Paint runs from a screw-on cup into a spray gun. Seal that joint, and let the seal stay in the cup's fitting when the painter takes the cup off, several times a day.

Heights are from the gun's boss, in mm. The gun's fitting ends in a flat ring at 14, 11.2 mm outside and 8 mm inside. The cup's fitting has a flat floor at 15.3 once it is screwed home on a metal stop. Under that floor it has an undercut 12.2 mm across and 1.7 mm high, and below this a thread with an 11.8 mm core, through which the seal must be inserted. The paint channel above is 8 mm wide, with a 6.6 mm strainer standing in it. Paints, acetone and other thinners wet the seal all day. Head of paint: under 0.1 bar. 8,000 yearly.

Acetone all day leaves little choice: PTFE, turned from rod as a plain flat ring.

The metal stop fixes the gap at 15.3 - 14 = 1.3 mm. I make the ring 1.5 mm thick, so every cup squeezes a new ring by 0.2 mm (13 %) however hard it is screwed on. That is enough for a paint head under 0.1 bar, and the stop saves the PTFE from being crushed. But PTFE creeps: a used ring stays thinner and is squeezed less, and the stop keeps the painter from making up for it by screwing harder. So the ring is a wearing part, to be sold as a spare and changed when the joint first weeps.

The outside is 12 mm. It has to be sprung past the 11.8 mm core, then opens into the 12.2 mm undercut and can't fall out when the cup comes off. It also covers the whole 11.2 mm sealing face.

The 8 mm bore matches the channel, so no ledge collects paint, and it clears the strainer by 0.7 mm all round.

The part in CadQuery (millimetres):

```python
"""Paint gasket. Its underside is at z = 0, which is height 14 from the gun's boss."""

import cadquery as cq

GASKET = (12, 8, 1.5)


def make_gasket(outside, bore, thickness):
    return cq.Workplane("XY").circle(outside / 2).circle(bore / 2).extrude(thickness)


result = make_gasket(*GASKET)
```
